A door is needed for the underside of a small battery-driven chassis, 50,000 a year, flush with the belly and opened with one screwdriver. Positions are from the chassis's middle, y forward, z up from the belly's face. The recess is 32.4 mm wide and 1.5 mm deep, from y -62.3 to 55.6. Above its edges lies a shelf 1.5 mm thick, open between x ±14.8, with gaps at y -11.2 to -0.7 and 39.2 to 43.8. From y 44.7 forward a sill, x -1.3 to 4.2, stands in that opening, and the door must clear it as it slides. The belly's side lips, 1.3 mm thick there, have gaps out to x ±18.1, y -6.7 to -0.7. Behind it a pocket, 7.8 mm wide and 3.2 deep, runs to y -73.6, with a 2.2 mm screw (head 4.2 mm) at y -67. Two rows of 14.5 mm cells lie at x ±7.3, z 8.9. A switch lever 3.3 mm square stands out at y 51.4, x 1.5 when off and -1.5 when on; the door must open only when off.

The gaps in lips and shelf suggest a door that goes in 4.5 mm forward and slides back, so one screw can hold it all. Two lugs, 1.3 mm thick, slide over the side lips, and two hooks slide over the shelf near the front, where the screw is far away. A notch 4.9 mm wide, centred on x 1.5, lets the lever pass in its off position; in the on position the door's edge meets the lever. ABS, injection-moulded, 1.5 mm thick, with a small slide under each hook. Three ribs 3 mm high stiffen the long plate; they stand between and beside the cells, where the round cells leave room. The ear at the rear has a bore 4.5 mm wide and 2 mm deep that sinks the screw's head. A shallow marking panel and an oval are sunk 0.5 mm into the outer face.

The model, in FreeCAD:

```python
"""Battery door."""

import FreeCAD as App
import Part
from FreeCAD import Vector
from math import radians, tan

SIDES = {"left": -1, "right": 1}
DRAFT = 1  # degrees, walls
SEAT_DRAFT = 0.6  # degrees, studs, bores and ribs
LEAN = tan(radians(DRAFT))
LEAD_IN = 0.3
WALL = 1.5
BAY_REAR = -60.7
SILL_REAR = 44.7
DOOR_X, DOOR_REAR, DOOR_FRONT, DOOR_R, DOOR_GAP = 15.9, -62, 49.3, 2.5, 0.3
DOOR_SLIDE = 4.5  # forward, before it lifts out
EAR_Y = -67
EAR_W = 7.2
EAR_H = 3.2
EAR_BORE = 4.5
LUG_Y, LUG_L, LUG_X, LUG_PLAY = -8.2, 5.5, 17.8, 0.2
HOOK_Y, HOOK_L, HOOK_T = 37, 4, 1.3  # hooks that slide in over the door's seat and hold its front end
DOOR_RIB_X, DOOR_RIB_W, DOOR_RIB_H = 13.8, 1, 3  # between and beside the cells
NOTCH_X, NOTCH_W, NOTCH_L = 1.5, 4.9, 4.7  # passes the switch lever only when that is off
PANEL_Y, PANEL_W, PANEL_L, PANEL_DEEP, PANEL_SLOPE = -7.3, 24, 16.6, 0.5, 40
OVAL_AT, OVAL_L, OVAL_W, OVAL_TURN = (-3.2, -55.6), 10.8, 3, 119
RIB = 1.2
PAN_CLEAR = 2.5


def block(z, x0, x1, y0, y1, height):
    """An upright box on a level rectangle between limits."""
    return Part.makeBox(abs(x1 - x0), abs(y1 - y0), height, Vector(min(x0, x1), min(y0, y1), z))


def tapered(z, x0, x1, y0, y1, height, draft):
    """A block whose four sides lean inwards by draft degrees."""
    wires = []
    for level, inset in ((z, 0), (z + height, height * tan(radians(draft)))):
        a, b, c, d = x0 + inset, x1 - inset, y0 + inset, y1 - inset
        wires.append(Part.makePolygon([
            Vector(a, c, level), Vector(b, c, level), Vector(b, d, level), Vector(a, d, level), Vector(a, c, level)
        ]))
    return Part.makeLoft(wires, True, True)


def post(d, root, tip, lean=LEAN):
    """A drafted post or core pin at the ear, along z, d across at its tip."""
    return Part.makeCone(d / 2 + (tip - root) * lean, d / 2, tip - root, Vector(0, EAR_Y, root))


HOOK_REAR, HOOK_FRONT = HOOK_Y - HOOK_L / 2, HOOK_Y + HOOK_L / 2


def oval():
    """The sloping-sided slot in the door's outer face."""
    half = (OVAL_L - OVAL_W) / 2
    r0 = OVAL_W / 2
    r1 = r0 - PANEL_DEEP * tan(radians(PANEL_SLOPE))
    section = Part.makePolygon([
        Vector(-half, -r0, 0), Vector(-half, r0, 0),
        Vector(-half, r1, PANEL_DEEP), Vector(-half, -r1, PANEL_DEEP), Vector(-half, -r0, 0),
    ])
    middle = Part.Face(section).extrude(Vector(2 * half, 0, 0))
    ends = []
    for x, turn in ((-half, 90), (half, -90)):
        end = Part.makeCone(r0, r1, PANEL_DEEP, Vector(0, 0, 0), Vector(0, 0, 1), 180)
        end.rotate(Vector(0, 0, 0), Vector(0, 0, 1), turn)
        end.translate(Vector(x, 0, 0))
        ends.append(end)
    shape = middle.multiFuse(ends).removeSplitter()
    shape.rotate(Vector(0, 0, 0), Vector(0, 0, 1), OVAL_TURN)
    shape.translate(Vector(OVAL_AT[0], OVAL_AT[1], 0))
    return shape


def door_hollows():
    """What is sunk into the door's outer face, which lies on z = 0."""
    panel = tapered(0, -PANEL_W / 2, PANEL_W / 2, PANEL_Y - PANEL_L / 2, PANEL_Y + PANEL_L / 2, PANEL_DEEP, PANEL_SLOPE)
    bore = post(EAR_BORE, 0, EAR_H - RIB).fuse(post(PAN_CLEAR, EAR_H - RIB, EAR_H))
    return [panel, oval(), bore]


plate = block(0, -DOOR_X, DOOR_X, DOOR_REAR, DOOR_FRONT, WALL)
plate = plate.makeFillet(DOOR_R, [e for e in plate.Edges if e.BoundBox.ZLength > WALL / 2])

ear_r = EAR_W / 2
ear_arc = Part.Arc(Vector(-ear_r, EAR_Y, 0), Vector(0, EAR_Y - ear_r, 0), Vector(ear_r, EAR_Y, 0)).toShape()
ear_sides = Part.makePolygon([
    Vector(ear_r, EAR_Y, 0), Vector(ear_r, EAR_Y + EAR_W, 0),
    Vector(-ear_r, EAR_Y + EAR_W, 0), Vector(-ear_r, EAR_Y, 0),
])
ear = Part.Face(Part.Wire([ear_arc] + ear_sides.Edges)).extrude(Vector(0, 0, WALL))

notch = block(0, NOTCH_X - NOTCH_W / 2, NOTCH_X + NOTCH_W / 2, DOOR_FRONT - NOTCH_L, DOOR_FRONT + NOTCH_L, WALL)
plate = plate.fuse(ear).cut(notch).removeSplitter()

parts = [post(EAR_W - 0.2, WALL, EAR_H)]
for side in SIDES.values():  # lugs, which slide in over the belly
    parts.append(block(WALL, side * DOOR_RIB_X, side * LUG_X, LUG_Y - LUG_L / 2, LUG_Y + LUG_L / 2, WALL - LUG_PLAY))
for x, end in ((-DOOR_RIB_X, HOOK_Y), (0, SILL_REAR - DOOR_SLIDE - DOOR_GAP), (DOOR_RIB_X, HOOK_Y)):
    parts.append(tapered(WALL, x - DOOR_RIB_W / 2, x + DOOR_RIB_W / 2, BAY_REAR + 9, end, DOOR_RIB_H, SEAT_DRAFT))
stem, toe, top = DOOR_RIB_X - DOOR_RIB_W / 2, WALL + DOOR_RIB_H - HOOK_T, WALL + DOOR_RIB_H
side_view = [(HOOK_REAR, toe + LEAD_IN), (HOOK_REAR + 1, toe), (HOOK_FRONT, toe), (HOOK_FRONT, top), (HOOK_REAR, top)]
for side in SIDES.values():  # hooks, each with a lead-in at its rear end
    parts.append(block(WALL, side * stem, side * (stem + HOOK_T), HOOK_REAR, HOOK_FRONT, DOOR_RIB_H))
    profile = Part.makePolygon([Vector(side * stem, y, z) for y, z in side_view + side_view[:1]])
    parts.append(Part.Face(profile).extrude(Vector(side * (DOOR_X - stem), 0, 0)))

door = plate.multiFuse(parts).removeSplitter()
for hollow in door_hollows():
    door = door.cut(hollow)

result = door.removeSplitter()
Part.show(result)
```
